Under a robotic mower a disc with three swinging blades turns at 2,900 rpm. This part keeps feet and stones away from them, yet lets the grass in. It rises and falls with the cutter.

Heights are from the blades' plane, radii from the disc's axis.

- Blade corners reach radius 121.6.
- It hangs under the motor's cup, whose face is at +19, with three pilots for 2.9 mm screws on radius 33.
- It also clamps a rubber bellows flange, radius 37.5 to 46.5, from 2.5 mm to 2 mm against that cup, whose face ends at radius 41.
- The disc carries a ring at radius 29 to 31.3, up to +9.3, ribs up to +7.3 and bosses at radius 95 up to +10.8. The hub's flange has radius 21. Keep grass from winding in there.
- The chassis floor comes down to +25; the casters sweep to radius 132.
- Load: 105 N backward on the front, at +5, when the mower drives into a stone.
- 20,000 a year.

Two demands pull against each other: cover the blades, and let grass reach them. The skirt's inner face stands 4 mm outside the blade corners and its rim reaches 8 mm below them. Ahead and behind, 13 slots each, 8 mm wide and 11 mm high, let the grass stand up to the blades between teeth about 10 mm wide. The comb is no guard for hands: a small child's finger is thinner than a slot, and a grown-up's fingertip enters it too. The blade corners run only 8 mm behind the skirt's outer face, where ISO 13857 asks for 20 mm behind a slot of this width, and any hand can reach in under the rim. So the mower must carry a warning to keep children and hands away while it mows.

The stone's 105 N acts 14 mm below the screws' seat and pulls on any one screw with at most about 105 x 14 / 49.5 = 30 N. The 3 mm roof has 12 ribs on top and 12 below. The upper ones start outside the bellows; the lower ones end at radius 84, short of the bosses.

A low rim and three bosses seat on the cup and leave exactly 2 mm for the bellows flange. A collar reaches down inside the disc's ring and overlaps it by 2.3 mm, a labyrinth against grass.

Glass-filled PP is stiff and takes up little water. It is moulded in one piece; fingers of the core form the comb.

The model, in CadQuery:

```python
"""Guard."""

import math
import cadquery as cq

DRAFT = 1
ROOT_R, RIB_R = 1.5, 0.8  # radii in the inside corners of mouldings: between walls, and at the foot of ribs and bosses
SMALL_HOLE = 3.4
PIVOT_R = 95
GUARD_R, GUARD_LOW = 129.5, -8  # its skirt reaches below the blades at every cutting height
COMB_SLOT, COMB_TOP, COMB_PITCH, COMB_SLOTS = 8, 3, 8, 13  # width, top, degrees apart, number at each end
CUP_Z = 19
GUARD_SCREW_R = 33


def outline(points):
    """A closed outline. A third number in a point rounds that corner."""
    sketch = cq.Sketch().polygon([p[:2] for p in [*points, points[0]]])
    for p in points:
        if len(p) > 2:
            corner = cq.selectors.NearestToPointSelector((p[0], p[1], 0))
            sketch = sketch.reset().vertices(corner).fillet(p[2])
    return sketch.reset()


def rib(x0, x1, height):
    """A rib along x, 2 wide at its foot on z = 0, which narrows by its draft."""
    return cq.Workplane("XY").center((x0 + x1) / 2, 0).rect(x1 - x0, 2).extrude(height, taper=DRAFT)


GUARD_Z = CUP_Z - 5


def comb():
    """Slots ahead of the disc and behind it: the grass stands up through them. They don't keep fingers out, a child's or a grown-up's."""
    y = COMB_SLOT / 2
    profile = outline([(y, GUARD_LOW), (y - 0.4, COMB_TOP, 2), (0.4 - y, COMB_TOP, 2), (-y, GUARD_LOW)])
    slot = cq.Workplane("YZ", origin=(GUARD_R - 6, 0, 0)).placeSketch(profile).extrude(8)
    return [
        slot.rotate((0, 0, 0), (0, 0, 1), end + (k - (COMB_SLOTS - 1) / 2) * COMB_PITCH)
        for end in (0, 180)
        for k in range(COMB_SLOTS)
    ]


z, r = GUARD_Z, GUARD_R

# half a section (radius, z), revolved about Z
section = outline([
    (24.5, z - 7),
    (27, z - 7),
    (27.2, z, ROOT_R),
    (r - 10, z, 3),
    (r - 4, z - 6, 3),
    (r - 3.6, GUARD_LOW),
    (r, GUARD_LOW),
    (r - 0.3, z - 4.8, 6),
    (r - 8.2, z + 3, 6),
    (36.6, z + 3),
    (36.5, CUP_Z),
    (34.5, CUP_Z),
    (34.4, z + 3),
    (24.7, z + 3),
])
guard = cq.Workplane("XZ").placeSketch(section).revolve(360, (0, 0, 0), (0, 1, 0))

# ribs: outside the bellows on top, and inside the blades' pivots below
top_rib = rib(56, r - 12, 5).translate((0, 0, z + 3))
low_rib = rib(26, PIVOT_R - 11, 3.5).rotate((0, 0, 0), (1, 0, 0), 180).translate((0, 0, z))
for k in range(12):
    angle = 15 + 30 * k
    guard = guard.union(top_rib.rotate((0, 0, 0), (0, 0, 1), angle))
    guard = guard.union(low_rib.rotate((0, 0, 0), (0, 0, 1), angle))


def at_rib_foot(edge):
    middle = edge.Center()
    return min(abs(middle.z - z), abs(middle.z - z - 3)) < 0.01 and math.hypot(middle.x, middle.y) > 50


guard = guard.edges().filter(at_rib_foot).fillet(RIB_R)

# screw bosses and their holes
bosses = (
    cq.Workplane("XY", origin=(0, 0, z + 3))
    .polarArray(GUARD_SCREW_R, 0, 360, 3)
    .circle(7 / 2)
    .extrude(CUP_Z - z - 3)
)
holes = (
    cq.Workplane("XY", origin=(0, 0, z))
    .polarArray(GUARD_SCREW_R, 0, 360, 3)
    .circle(SMALL_HOLE / 2)
    .extrude(CUP_Z - z)
)
guard = guard.union(bosses).cut(holes)

for slot in comb():
    guard = guard.cut(slot)

result = guard
```
